The deck of a rail car overhangs its girder, and this upright plate props the edge; it must also offer a lashing point for a 25 kN pull on a lorry. From the girder's outer wall and the deck's underside, the neighbours are: a girder top flange 25 mm thick standing out 20 mm; a bottom flange 541 mm down, standing out 55 mm; and an edge channel 160 mm high under the deck, its back 210 mm out, with 65 mm flanges pointing inward, all 8 mm thick. Up to 40 kN may press down at the edge. We need 240 a year.

The plate works as a short bracket, so I make it deepest at the girder. It has 493 mm of height along the wall and tapers to the edge channel. With 40 kN at 205 mm the moment is 8.2 kN m, and in 10 mm S235 that gives about 20 MPa.

All of its shape is flat profile, so it is laser-cut. A tongue reaches inside the channel as far as its back, so the load enters there and not at the tips of the flanges. The tongue's corners are cut off by 10 mm to clear the channel's roots. At the top a notch clears the girder's flange by 8 mm for the weld. The foot reaches 30 mm out over the bottom flange. With a square inner corner it would land on the girder's own weld between wall and bottom flange, and the plate could not seat, so I cut this corner off by 15 mm; the other 15 mm of the foot stand on the flange. The slot for the channel's lower flange is 9 mm wide, because one of 8 mm, as thick as the flange itself, would have no play.

The lashing hole is 50 mm in diameter, large enough for a hook. About 40 mm of plate remains to the sloping edge, so a 25 kN pull shears 2 × 40 × 10 mm² at 31 MPa.

The part in FreeCAD (millimetres):

```python
"""Gusset. x runs outward from the car's middle, y up from the bottom of the wheel flanges: the girder's outer wall is at x = 885, the deck's underside at y = 686."""

import FreeCAD as App
import Part
from FreeCAD import Vector

GAUGE = 1435  # between the heads of 38 kg/m rails
FLANGE_PLAY = 15
FLANGE_T = 25
RIM_W = 130
WHEEL_Y = (GAUGE - FLANGE_PLAY) / 2 - FLANGE_T + RIM_W / 2
THIN = 10
HEAVY = 25
DECK_W = 2200
DECK_T = 14
DECK_TOP = 700
DECK_LIP = 5  # the deck stands out over the fascia
UNDER = DECK_TOP - DECK_T
CHANNEL_H, CHANNEL_W, CHANNEL_T = 160, 65, 8
FASCIA_Y = DECK_W / 2 - DECK_LIP
FASCIA_Z = UNDER - CHANNEL_H
GIRDER_W = 270  # over the webs
TOP_FLANGE_W = 310
WEB_TOP = UNDER - HEAVY
WEB_BOTTOM = 145
WEB_Y = WHEEL_Y + GIRDER_W / 2  # outer face of the outer web
COPE = 20  # half of this is cut off the tongue's corners
NOTCH = 8  # round the top flange and its weld
GUSSET_FOOT = 30
GUSSET_CUT = 15  # off the foot's inner corner, clears the girder's weld
LASHING_HOLE, LASHING_AT = 50, (965, 410)


def outrigger(*lower):
    """A plate from the girder's web out into the side channel, notched for the top flange."""
    tip, back, flange = FASCIA_Y - CHANNEL_W, FASCIA_Y - CHANNEL_T, WHEEL_Y + TOP_FLANGE_W / 2 + NOTCH
    low, high = FASCIA_Z + CHANNEL_T + 1, UNDER - CHANNEL_T - 1  # 1 of play at each of the channel's flanges
    cut = COPE / 2
    tongue = [
        (tip, FASCIA_Z), (tip, low),
        (back - cut, low), (back, low + cut),
        (back, high - cut), (back - cut, high),
        (tip, high), (tip, UNDER),
    ]
    x, y = lower[0]
    foot = [(x, y + GUSSET_CUT), (x + GUSSET_CUT, y)]
    notch = [(flange, UNDER), (flange, WEB_TOP - NOTCH), (WEB_Y, WEB_TOP - NOTCH)]
    points = [Vector(px, py, 0) for px, py in [*foot, *lower[1:], *tongue, *notch]]
    return Part.Face(Part.makePolygon(points + points[:1]))


face = outrigger((WEB_Y, WEB_BOTTOM), (WEB_Y + GUSSET_FOOT, WEB_BOTTOM), (FASCIA_Y - DECK_LIP, FASCIA_Z))
gusset = face.extrude(Vector(0, 0, THIN))
# for lashing the car down on a lorry
gusset = gusset.cut(Part.makeCylinder(LASHING_HOLE / 2, THIN + 2, Vector(*LASHING_AT, -1)))

result = gusset
Part.show(result)
```
